In a plug crimper, the fixed nest is a stack of layers on the rear head plate, and this rearmost layer stops the plugs' noses as they are pushed in. From the head's centre pin, with y toward the nose, the plugs are centred at x = -12.4, 0.8 and 13.6, are 9.65, 11.68 and 7.7 mm wide, and seat at y = 57 (the outer two at 56.92); their wire ends must stay visible from behind. A slide 32.7 mm wide runs in y beside this layer. Its 1.4 mm thick edge stops at y = 45.5 with up to 460 N, and a stub 8.8 mm wide about x = 0.8 goes on to y = 48. Rivets pass at (±20.5, 39.3), 4 mm, and at (-4.6, 65.2) and (6.2, 65.2), 3 mm, and an M2 screw at (-20.2, 47.6). The head is 49.2 mm wide and ends at y = 70; 50,000 a year.

The layer has to block three plug noses yet leave their wires in view, so it has no plug pockets, only ways narrower than the plugs. The middle way is 9.4 mm wide, which leaves a rim of about 1.1 mm under each side of the 11.68 mm plug. The ways run up to the seats, so the wire ends show, and they also pass the slide's stub.

Between the ways stand two fingers with tips at y = 45.5. After 0.7 mm corner rounding they offer 7.4 mm of width: 460 / (7.4 × 1.4) = 44 MPa.

The plate is C45, 1.5 mm thick, 0.1 more than the slide's edge beside it. It is fine-blanked for square stop faces, hardened to 46 HRC against wear and blackened. The 4.1 mm side rivet holes sit 0.05 mm toward the nose, so the plate already bears on the rivets and the first crimp does not shift it.

CAD program (CadQuery, mm):

```python
"""Nest shim."""

import cadquery as cq

SHIM_T = 1.5
HALF_W = 24.6
NOSE_Y = 70
LEG_Y = 26
GUIDE_X = 16.4
PIN_X = 20.5
RIVET_Y = 39.3
NOSE_RIVET_Y = 65.2
NOSE_RIVET_DX = 5.4
RIVET_D = 3
PIN_D = 4
PLAY = 0.1
SEATED = PLAY / 2  # the crimp pushes the plate toward the nose, against the side rivets, so their holes are offset by this
PLUGS = {"6P": (-12.4, 9.65), "8P": (0.8, 11.68), "4P": (13.6, 7.7)}  # middle, width
PLUG_PLAY = 0.12
SEAT_Y, FINGER_Y = 57, 45.5  # the plugs' seat; tips of the nest's fingers, on which the slide stops
LEDGE = 1.2  # rim under each side of a plug, on which its nose stops
SIDE_LEAD = 0.08  # a plug off the middle cocks the slide in its play, so its seat is this much nearer
X8 = PLUGS["8P"][0]
SIDE_RIVETS = [(-PIN_X, RIVET_Y), (PIN_X, RIVET_Y)]
NOSE_RIVETS = [(X8 - NOSE_RIVET_DX, NOSE_RIVET_Y), (X8 + NOSE_RIVET_DX, NOSE_RIVET_Y)]
ADAPTER_AT = (-20.2, 47.6)
ADAPTER_HOLE = 2.4

CROWN = [(12.7, NOSE_Y, 3), (21.6, 61.3, 3), (HALF_W, 41.5, 10)]


def mirrored(corners):
    """The corners of the right half, then those of the left."""
    return corners + [(-x, y, radius) for x, y, radius in corners[::-1]]


# x, y and rounding radius of each corner
outline = mirrored([*CROWN, (HALF_W, LEG_Y, 1), (GUIDE_X, LEG_Y, 1), (GUIDE_X, FINGER_Y, 0)])

body = cq.Workplane("XY").polyline([(x, y) for x, y, _ in outline]).close().extrude(SHIM_T)
for x, y, radius in outline:
    if radius:
        body = body.edges(cq.selectors.NearestToPointSelector((x, y, SHIM_T / 2))).fillet(radius)

# ways between the fingers, up to the plugs' seats
for x, width in PLUGS.values():
    half, seat = (width + PLUG_PLAY) / 2, SEAT_Y - SIDE_LEAD * (x != X8)
    left = -GUIDE_X if x < X8 else x - half + LEDGE
    right = GUIDE_X if x > X8 else x + half - LEDGE
    way = (
        cq.Workplane("XY")
        .moveTo((left + right) / 2, (FINGER_Y - 1 + seat) / 2)
        .rect(right - left, seat - FINGER_Y + 1)
        .extrude(SHIM_T)
    )
    body = body.cut(way)

# fingertips
body = (
    body.edges("|Z")
    .edges(cq.selectors.BoxSelector((1 - GUIDE_X, FINGER_Y - 0.1, 0), (GUIDE_X - 1, FINGER_Y + 0.1, SHIM_T)))
    .fillet(0.7)
)

for d, centres in [
    (PIN_D + PLAY, [(x, y + SEATED) for x, y in SIDE_RIVETS]),
    (RIVET_D + PLAY, NOSE_RIVETS),
    (ADAPTER_HOLE, [ADAPTER_AT]),
]:
    body = body.cut(cq.Workplane("XY").pushPoints(centres).circle(d / 2).extrude(SHIM_T))

result = body
```
